This piece carries a robot arm on its pedestal and houses the first axis's drive. Datum: middle of the mounting face, z up the axis, x forward. The pedestal has four M10 on a 170 mm square and 6 mm dowels at x 58, y ±88. At z 208 sits a reducer: body Ø115, flange Ø147, twelve M5 on Ø132. At z 145 sits a gear case: spigot Ø48, four M5 on Ø98 at 40, 105, 255 and 320°. Its motor, 80 mm square but only Ø54 below z 37, hangs to z 15 at x −64.5 and enters from behind. A rear cover joins at x −122, with M4 at (y, z) 0, 192; ±53, 100; ±53, 16. An M4 in the same face, at y −39, z 19, holds the earth lug. A Ø148 plate closes the underside by six M4 on Ø136. A stop lever swings ±40° on an M8 at x −106, z 210. The arm's turret turns above the rim, with its lower edge at z 215.5. Peaks: 700 N m tilting, 216 N m about z. Splashed shop; 1,000 a year.

The piece must be a stiff column and a motor housing at once, open behind and below. Sand-cast A356 makes that in one piece round a core, and 1,000 a year pays for the pattern.

The 200 mm square foot is 18 mm thick. The tilting peak loads each rear bolt by about 700 / (2 × 0.17) = 2.1 kN. When the arm tilts it over a corner, one bolt alone takes 700 / 0.24 = 2.9 kN, which is still little for an M10. Above it the round column has 7 mm walls and a slight taper for draft.

A 16 mm deck carries the reducer. The gear case stands on a 10 mm shelf that reaches back only to x −22, so the motor can pass behind it; the floor is cast lower along the motor's way. An arched hump encloses the motor and ends in the flat joint for the cover.

Reducer and gear-case seats are bored on one axis from the same side, which keeps the gears in line. Machined faces carry casting stock. The stop's M8 thread has a cast boss below it, and milled cheeks beside the lever take its push.

The model, in build123d:

```python
"""Base."""

import math
from collections import namedtuple
from functools import cache
from build123d import *

X, Y, Z = Vector(1, 0, 0), Vector(0, 1, 0), Vector(0, 0, 1)
HUMP_ARCHES = ((-20, 72, -2, 208), (-75, 72, -2, 207), (-100, 71, -2, 204), (-124, 70, -2, 201))
ARCH_RISE = 68
DRAFT = 0.025  # slope of cast faces along the pull
STOCK = 1.5  # on cast faces that are machined
WALL = {"base": 7, "turret": 5.5, "arm": 4.2, "elbow": 4.2, "forearm": 4.2, "rear cover": 4.5}
LEAD_IN = 0.5
REAM_STOCK = (0.2, 0.8)  # a reamed hole is drilled so much smaller and deeper
MARK_D, MARK_DEPTH = 3, 1.2  # a pair of these dots lines up at each joint's zero and tells the encoder's turn
BASE_R = 83
BASE_TOP = 215
CAST_TOP = BASE_TOP + 2 * STOCK  # rim and stop pad are cast level and high: that takes the dross, and the first set-up stands on it
REAR_FACE = -122
FOOT, FOOT_T, FOOT_HOLES = 200, 18, 170
BASE_FLOOR, MOTOR_WAY = 14, 11.5  # the floor is lower where the motor slides out
EARTH_STUD = (REAR_FACE, -39, 19)
BOTTOM_RECESS = 8
BOTTOM_PLATE_D = 148
STOP_X = -106
STOP_SEAT = 210
STOP_NOSE = 20
STOP_SWING = 40
STOP_CHEEK = STOP_NOSE * math.sin(math.radians(STOP_SWING))
STOP_PAD = ((190, 46, 70, 14), (202, 43, 48, 9), (STOP_SEAT, 42, 40, 7))  # it blends into the hump: z, length, width, corner
J1_SEAT = 208
J1_SHELF = 145
J1_CASE_PILOT = 48
J1_CASE_PCD = 98
J1_CASE_ANGLES = (40, 105, 255, 320)
Neck = namedtuple("Neck", "bore inside length cord")
Hollow = namedtuple("Hollow", "name od flange pcd screw body depth out_z length bore shaft out_d out_pcd out_n out_screw in_d in_pcd in_screw grams neck")
J1_UNIT = Hollow("strain wave reducer, hollow unit 32, 50 to 1, 76 N m, bore 36", 147, 11, 132, 5, 115, 32.5, 25, 65.5, 36, 44, 97, 72, 12, 5, 54, 45, 4, (3060, 900, 400), Neck(80, 64, 9.2, 1.5))
PITCH = {2: 0.4, 3: 0.5, 4: 0.7, 5: 0.8, 6: 1, 8: 1.25}


def vault(arches, wall=0):
    """A solid along x through arches with drafted sides and an elliptic top."""
    wires = []
    for x, half, bottom, top in arches:
        half, bottom, spring = half - wall, bottom + wall, top - ARCH_RISE
        foot = half + DRAFT * (spring - bottom)
        arc = Edge.make_spline([(x, half * math.cos(t), spring + (ARCH_RISE - wall) * math.sin(t)) for t in (k * math.pi / 10 for k in range(11))], [(0, -DRAFT, 1), (0, -DRAFT, -1)])
        corners = [(x, -half, spring), (x, -foot, bottom), (x, foot, bottom), (x, half, spring)]
        wires.append(Wire([arc, *(Edge.make_line(a, b) for a, b in zip(corners, corners[1:]))]))
    return Solid.make_loft(wires)


def block(xs, ys, zs):
    """A box between two values on each axis."""
    low, high = (Vector(*(pick(v) for v in (xs, ys, zs))) for pick in (min, max))
    return Solid.make_box(*(high - low), Plane(low))


def rod(d, start, way, length, taper=0):
    """A cylinder from start along way; taper is the slope by which it narrows."""
    plane = Plane(Vector(start), z_dir=way)
    return Solid.make_cone(d / 2, d / 2 - taper * length, length, plane) if taper else Solid.make_cylinder(d / 2, length, plane)


def lozenge(xs, ys, zs, way, r):
    """A box whose edges along way are rounded."""
    box = block(xs, ys, zs)
    return box.fillet(r, box.edges().filter_by(Axis((0, 0, 0), way))) if r else box


def across(way):
    """The direction from which angles about way are counted."""
    return Y if abs(Vector(way).X) > 0.9 else X


def ring(centre, way, pcd, angles, start=0):
    """Spots on a bolt circle about way; angles is their number, or a list."""
    plane = Plane(Vector(centre), across(way), way)
    angles = [start + 360 * k / angles for k in range(angles)] if isinstance(angles, int) else angles
    return [plane.from_local_coords((pcd / 2 * math.cos(math.radians(a)), pcd / 2 * math.sin(math.radians(a)))) for a in angles]


Cut = namedtuple("Cut", "kind d depth spots way above island fine", defaults=(0, 0, 0))
Slab = namedtuple("Slab", "xs ys zs way r root", defaults=(0, 0))


def pitch_of(cut):
    return cut.fine or PITCH[cut.d]


def cutters(cut):
    """The metal that a feature takes away."""
    if isinstance(cut, Slab):
        box = lozenge(*cut[:5])
        return [box.fillet(cut.root, box.faces().sort_by(Axis((0, 0, 0), cut.way))[0].edges()) if cut.root else box]
    r, top = cut.d / 2, cut.above
    profile = [(cut.island / 2, top), (r, top), (r, -cut.depth), (cut.island / 2, -cut.depth)]
    if cut.kind == "seat":
        profile[1:2] = [(r + LEAD_IN, top)] * (top > 0) + [(r + LEAD_IN, 0), (r, -LEAD_IN)]
    if cut.kind in ("tap", "ream"):
        under, deeper = (pitch_of(cut), 2 * pitch_of(cut)) if cut.kind == "tap" else REAM_STOCK
        core, bottom = r - under / 2, -cut.depth - deeper
        profile[3:] = [(core, -cut.depth), (core, bottom), (0, bottom)]
    tool = Solid.revolve(Face(Wire.make_polygon([(a, 0, b) for a, b in profile])), 360, Axis.Z)
    return [tool.moved(Plane(Vector(spot), z_dir=cut.way).location * Rot(0, 0, 37)) for spot in cut.spots]


def zero_mark(spot, way):
    return Cut("drill", MARK_D, MARK_DEPTH, [spot], way, 1)


def machine(features, frame=Location()):
    """Takes a table of features, given in a frame, out of the part that is being built: faces and bores first, then the holes."""
    holes = [c for c in features.values() if isinstance(c, Cut) and c.kind in ("drill", "tap", "ream")]
    for cut in features.values():
        if cut not in holes:
            add([tool.moved(frame) for tool in cutters(cut)], mode=Mode.SUBTRACT, clean=False)
    if holes:
        add([tool.moved(frame) for cut in holes for tool in cutters(cut)], mode=Mode.SUBTRACT)


REAR_SCREWS = ((0, 192), (53, 100), (-53, 100), (53, 16), (-53, 16))  # (y, z)
BASE_CUTS = {
    "mounting face": Slab((-130, 106), (-106, 106), (-4, 0), -Z),
    "bottom recess": Cut("pocket", BOTTOM_PLATE_D + 2, BOTTOM_RECESS, [(0, 0, 0)], -Z),
    "bottom screws": Cut("tap", 4, 6, ring((0, 0, BOTTOM_RECESS), -Z, 136, 6, 30), -Z),
    "anchor holes": Cut("drill", 11, FOOT_T + 2, ring((0, 0, 0), -Z, FOOT_HOLES * math.sqrt(2), 4, 45), -Z),
    "dowel holes": Cut("ream", 6, 10, [(58, 88, 0), (58, -88, 0)], -Z),
    "rim and stop pad": Slab((REAR_FACE, BASE_R + 6), (-BASE_R - 6, BASE_R + 6), (BASE_TOP, CAST_TOP + 1), Z),
    "reducer face": Cut("pocket", 153, BASE_TOP - J1_SEAT, [(0, 0, BASE_TOP)], Z),
    "reducer seat": Cut("seat", J1_UNIT.body, 17, [(0, 0, J1_SEAT)], Z),
    "reducer screws": Cut("tap", 5, 10.5, ring((0, 0, J1_SEAT), Z, J1_UNIT.pcd, 12), Z),
    "shelf": Cut("pocket", 113, 0, [(0, 0, J1_SHELF)], Z, 3),
    "gear case seat": Cut("seat", J1_CASE_PILOT, 4.5, [(0, 0, J1_SHELF)], Z),
    "gear case screws": Cut("tap", 5, 12, ring((0, 0, J1_SHELF), Z, J1_CASE_PCD, J1_CASE_ANGLES), Z),
    "stop seat": Slab((STOP_X - 24, STOP_X + 8), (-32, 32), (STOP_SEAT, CAST_TOP + 1), Z),
    "stop cheeks": Slab((STOP_X, STOP_X + STOP_NOSE + 1), (-STOP_CHEEK, STOP_CHEEK), (STOP_SEAT, CAST_TOP + 1), Z, 3.2),
    "stop bolt": Cut("tap", 8, 17, [(STOP_X, 0, STOP_SEAT)], Z),
    "rear face": Slab((REAR_FACE - 4, REAR_FACE), (-80, 80), (-4, 208), -X),
    "cover screws": Cut("tap", 4, 9, [(REAR_FACE, y, z) for y, z in REAR_SCREWS], -X),
    "earth screw": Cut("tap", 4, 7, [EARTH_STUD], -X),
    "J1 mark": zero_mark((0, -BASE_R, BASE_TOP - 5), -Y),
}


@cache
def base_outside():
    with BuildPart() as shape:
        with BuildSketch(Plane.XY.offset(-2)):
            RectangleRounded(FOOT, FOOT, 15)
        extrude(amount=FOOT_T + 2, taper=2)
        add(rod(2 * (BASE_R + 0.02 * (BASE_TOP + 2)), (0, 0, -2), Z, CAST_TOP + 2, 0.02))
        fillet([e for e in shape.edges().filter_by(GeomType.CIRCLE) if e.radius > BASE_R and abs(e.arc_center.Z - FOOT_T) < 0.1], 6)
        add(vault(HUMP_ARCHES))
        for z, *sizes in STOP_PAD:
            with BuildSketch(Plane((STOP_X + 8, 0, z))) as pad:
                RectangleRounded(*sizes)
        loft()
        extrude(pad.sketch, CAST_TOP - STOP_SEAT, taper=2)
    return shape.part


def rear_bosses(xs, more=0):
    """Round each screw of the rear cover, and on out to the wall; the lower ones may be so much thicker."""
    return [lozenge(xs, (min(y, 1.4 * y) - r, max(y, 1.4 * y) + r), (z - r - 10 * (z < 20), z + r + 10 * (y == 0)), X, r - 0.5) for y, z in REAR_SCREWS for r in [7 + more * (y != 0)]]


@cache
def base_room():
    """The core: column and hump, with a deck for the reducer and a shelf for the gear case."""
    with BuildPart() as room:
        add(rod(2 * (BASE_R + 4 - WALL["base"]), (0, 0, BASE_FLOOR), Z, J1_SEAT - 16 - BASE_FLOOR, 0.02))
        add(vault((*HUMP_ARCHES, (-134, 69.5, -2, 200)), WALL["base"]) & block((-140, 0), (-80, 80), (BASE_FLOOR, J1_SEAT - 16)))
        add(block((-22, 90), (-90, 90), (J1_SHELF - 10, J1_SHELF + STOCK)), mode=Mode.SUBTRACT)
        add(block((-134, -30), (-29, 29), (MOTOR_WAY, 20)))
        add([*rear_bosses((-140, -108)), rod(17, (STOP_X, 0, STOP_SEAT - 24), Z, 10)], mode=Mode.SUBTRACT)
        add(lozenge((-140, -110), (-58, EARTH_STUD[1] + 7), (4, EARTH_STUD[2] + 7), X, 6), mode=Mode.SUBTRACT)
        add([rod(11, spot, Z, 11, 0.05) for spot in BASE_CUTS["bottom screws"].spots], mode=Mode.SUBTRACT)
        add([rod(122, (0, 0, -10), Z, 30), rod(J1_CASE_PILOT - 2 * STOCK, (0, 0, 120), Z, 40), block((-30, 0), (-11, 11), (120, 160)), rod(J1_UNIT.body - 2 * STOCK, (0, 0, 180), Z, 45)])
        add([rod(BOTTOM_PLATE_D - 1, (0, 0, -10), Z, 10 + BOTTOM_RECESS - STOCK), rod(150, (0, 0, J1_SEAT + STOCK), Z, 25.5)])
    return room.part


with BuildPart() as base:
    add(base_outside())
    add(base_room(), mode=Mode.SUBTRACT)
    machine(BASE_CUTS)

result = base.part
```
